Two crossed legs carry each side of a folding outdoor table, and this is the right-hand one that hangs from the top's hinge. Measured from the crossing pivot, the hinge is 218 mm up the leg and a 30 × 16 mm stretcher with 3 mm corner radii meets its inside face 145 mm down it, held from outside by a 5 mm screw with a flat head on a 90 degree cone 8 mm across; the leg turns on 8 mm steel sleeves at both joints, whose lengths allow it a thickness of 15 mm. Open, it stands at 50 degrees with the pivot 193 mm above the floor, and takes 207 N at the hinge, 182 N at the pivot and 107 N at the foot; 20,000 a year.

Bending is worst at the pivot: 107 N × 162 mm of lever is 17,300 N mm. An acacia leg 35 mm wide and 15 mm thick, less the bore, sees 5.7 MPa there, so strength isn't the limit. The width is useful at the stretcher, where a 16.2 mm mortise leaves 9.4 mm of wood on each side.

Both axle bores are 8.5 mm, half a millimetre over the sleeves, so that the leg turns freely even when damp. The mortise is 5 mm deep and takes the stretcher's whole end, which hides its end grain from rain. Outside it, an 8.5 mm countersink clears the screw's cone, so the flat head presses on the face and doesn't wedge the wood.

The foot is cut at 50 degrees to lie flat, with 1.5 mm off its sharp tip. Moulded strip, routed on both faces, gives all this.

CAD program (CadQuery, mm):

```python
"""Inner leg right."""

from math import acos, atan2, cos, degrees, hypot, radians, sin, tan
import cadquery as cq

SLAT_T = 10
EASE = 2  # radius on the leg's edges
HINGE_AT, HINGE_DEPTH = 147, 33
SEAT_AT, SEAT_DEPTH = -143, 29.5  # place of the pin that locks the other leg in a slot under the top, when the table is open
SLOT_SLANT = 25
OPEN_HEIGHT = 403
LEG_W, LEG_T = 35, 15
INNER_ARM, OUTER_ARM = 218, 227  # pivot to hinge, pivot to pin
INNER_HEAD = (13, 24)  # wood beyond the hinge, and the radius of its crown
TIP_CUT = 1.5
STRETCHER_AT, STRETCHER_W, STRETCHER_T, STRETCHER_EASE = 145, 30, 16, 3
MORTISE_DEPTH, MORTISE_PLAY = 5, 0.2  # the stretcher's whole end is glued in, which seals it against rain
SLEEVE_HOLE = 8.5
STRETCHER_CLEAR = 5.5
STRETCHER_SEAT = 8.5


def in_slot(back):
    """Place and depth of the pin, so far back from its seat along the slot."""
    return SEAT_AT + back * sin(radians(SLOT_SLANT)), SEAT_DEPTH + back * cos(radians(SLOT_SLANT))


def leg_angles(back):
    """Angles of the inner and the outer legs to the top: the triangle of hinge, pivot and pin."""
    at, depth = in_slot(back)
    span, dip = hypot(HINGE_AT - at, depth - HINGE_DEPTH), degrees(atan2(depth - HINGE_DEPTH, HINGE_AT - at))
    corner = lambda near, far: degrees(acos((near**2 + span**2 - far**2) / (2 * near * span)))
    return corner(INNER_ARM, OUTER_ARM) + dip, corner(OUTER_ARM, INNER_ARM) - dip


INNER_OPEN, OUTER_OPEN = leg_angles(0)
PIVOT_HEIGHT = OPEN_HEIGHT - SLAT_T - HINGE_DEPTH - INNER_ARM * sin(radians(INNER_OPEN))


def foot(angle):
    """Pivot to the heel and to the tip of a leg that stands at this angle."""
    middle, half = PIVOT_HEIGHT / sin(radians(angle)), LEG_W / 2 / tan(radians(angle))
    return middle - half, middle + half


def leg(arm, head, angle, hand):
    """Pivot at the origin, foot toward +x with its tip at hand * y, inside face on z = 0."""
    (heel, tip), (beyond, crown_r), side = foot(angle), head, LEG_W / 2
    shoulder = -arm - beyond + crown_r - (crown_r**2 - side**2) ** 0.5
    blank = (
        cq.Workplane("XY")
        .moveTo(shoulder, -hand * side)
        .lineTo(heel, -hand * side)
        .lineTo(tip, hand * side)
        .lineTo(shoulder, hand * side)
        .threePointArc((-arm - beyond, 0), (shoulder, -hand * side))
        .close()
        .extrude(LEG_T)
        .faces("|Z")
        .edges()
        .fillet(EASE)
    )
    tip_waste = cq.Workplane("YZ", origin=(tip - TIP_CUT, 0, 0)).rect(2 * LEG_W, 4 * LEG_T).extrude(LEG_W)
    mortise = (
        cq.Workplane("XY", origin=(STRETCHER_AT, 0, 0))
        .rect(STRETCHER_W + MORTISE_PLAY, STRETCHER_T + MORTISE_PLAY)
        .extrude(MORTISE_DEPTH)
        .edges("|Z")
        .fillet(STRETCHER_EASE + MORTISE_PLAY / 2)
    )
    return (
        blank.cut(tip_waste)
        .cut(mortise)
        .faces(">Z")
        .workplane(origin=(0, 0, LEG_T))
        .pushPoints([(STRETCHER_AT, 0)])
        .cskHole(STRETCHER_CLEAR, STRETCHER_SEAT, 90)
    )


hand = 1

blank = leg(INNER_ARM, INNER_HEAD, INNER_OPEN, hand)
result = (
    blank.faces(">Z")
    .workplane(origin=(0, 0, LEG_T))
    .pushPoints([(0, 0), (-INNER_ARM, 0)])
    .hole(SLEEVE_HOLE)
)
```
